Cables and hoses cross the gap between a machine's side wall and its console. This part carries them over. Datum: x = 0 at the wall's outer face, y = 0 at the front edge of its cable window, z = 0 on the deck.

- The window in the wall runs from y = 0 to 90 and z = 25 to 75. The console has the same window at x = 58.
- The console is pushed in from the side afterwards and must not touch this part.
- The wall has M4 threads at y = 15 and 75, z = 11.
- Four bundles lie side by side at y = 18, 36, 54 and 72. Each must be tied down at x = 36 with a cable tie up to 4.8 mm wide.
- Cables and hoses pull with up to 20 N.
- No sharp step where they leave the window.
- 40 a year.

An angle of 2 mm 5052 sheet does it with one bend. This alloy bends without cracking at an inner radius of one thickness.

The shelf's top lies at z = 25, level with the window's lower edge, so the bundles run out flat. It is 90 mm wide, like the window, and 56 mm long, which stops 2 mm short of the console. The other leg goes down the wall to 3 mm above the deck and has two holes for M4 screws.

Each bundle needs a slot on either side. Neighbours share one, so five slots serve four bundles, 18 mm apart. A slot of 6 x 2.5 mm would be enough for one tie. But the three middle slots take two, and a tie 4.8 mm wide is about 1.3 mm thick: the pair needs 2.6 mm, and the round ends leave even less room. So all five slots measure 7 x 4 mm, which leaves 3.6 mm between the round ends at the ties' edges.

With 20 N at the ties, 34 mm from the leg, the bend sees 20 x 34 / 60 = 11 MPa, so no rib or second support is needed. The sheet is powder-coated, which also covers the cut edges.

The model, in CadQuery:

```python
"""Cable bridge.

The model's origin is the middle of its underside: 28 mm out from the wall, 45 behind the window's front edge and 3 above the deck.
The Spans are in the machine's own coordinates, with z from the floor.
"""

import cadquery as cq


def about(middle, size):
    return middle - size / 2, middle + size / 2


class Span:
    """The room that a piece or feature takes: from and to along x, y and z."""

    def __init__(self, x, y, z):
        self.x, self.y, self.z = (tuple(sorted(v)) for v in (x, y, z))
        (self.x0, self.x1), (self.y0, self.y1), (self.z0, self.z1) = self.x, self.y, self.z
        self.xm, self.ym, self.zm = (sum(v) / 2 for v in (x, y, z))
        self.size = (self.x1 - self.x0, self.y1 - self.y0, self.z1 - self.z0)


CLEARANCE = {2.5: 2.9, 3: 3.4, 4: 4.5, 5: 5.5, 6: 6.6, 8: 9}
PANEL_SHEET = 2
TIE_SLOT = (7, 4)  # passes two ties, back to back
DECK = 885
WALL_OUT = 200
WALL_WINDOW = Span((-WALL_OUT, WALL_OUT), (150, 240), (910, 960))  # way for hoses and cables
CONSOLE_X0 = 258
CABLE_BRIDGE = Span((WALL_OUT, CONSOLE_X0 - 2), WALL_WINDOW.y, (DECK + 3, WALL_WINDOW.z0))
LANES = ("vacuum", "air", "signal", "power")
TIE_SLOT_PITCH = 18

b = CABLE_BRIDGE
width, depth, height = b.size
left, right = about(0, width)

# The bent sheet; the inner bend radius is one thickness
bridge = (
    cq.Workplane("XZ")
    .polyline([
        (left, 0),
        (left, height),
        (right, height),
        (right, height - PANEL_SHEET),
        (left + PANEL_SHEET, height - PANEL_SHEET),
        (left + PANEL_SHEET, 0),
    ])
    .close()
    .extrude(depth / 2, both=True)
    .edges("|Y and >Z and <X")
    .fillet(2 * PANEL_SHEET)
    .edges(cq.selectors.NearestToPointSelector((left + PANEL_SHEET, 0, height - PANEL_SHEET)))
    .fillet(PANEL_SHEET)
)

# A slot on each side of a bundle; neighbours share one
bridge = (
    bridge.copyWorkplane(cq.Workplane("XY", origin=(236 - b.xm, 0, height)))
    .rarray(1, TIE_SLOT_PITCH, 1, len(LANES) + 1)
    .slot2D(*TIE_SLOT)
    .cutBlind(-PANEL_SHEET)
)

# Clearance holes for the M4 mounting screws
bridge = (
    bridge.copyWorkplane(cq.Workplane("YZ", origin=(left + PANEL_SHEET, 0, DECK + 11 - b.z0)))
    .pushPoints([(y, 0) for y in about(0, 60)])
    .circle(CLEARANCE[4] / 2)
    .cutBlind(-PANEL_SHEET)
)

result = bridge
```
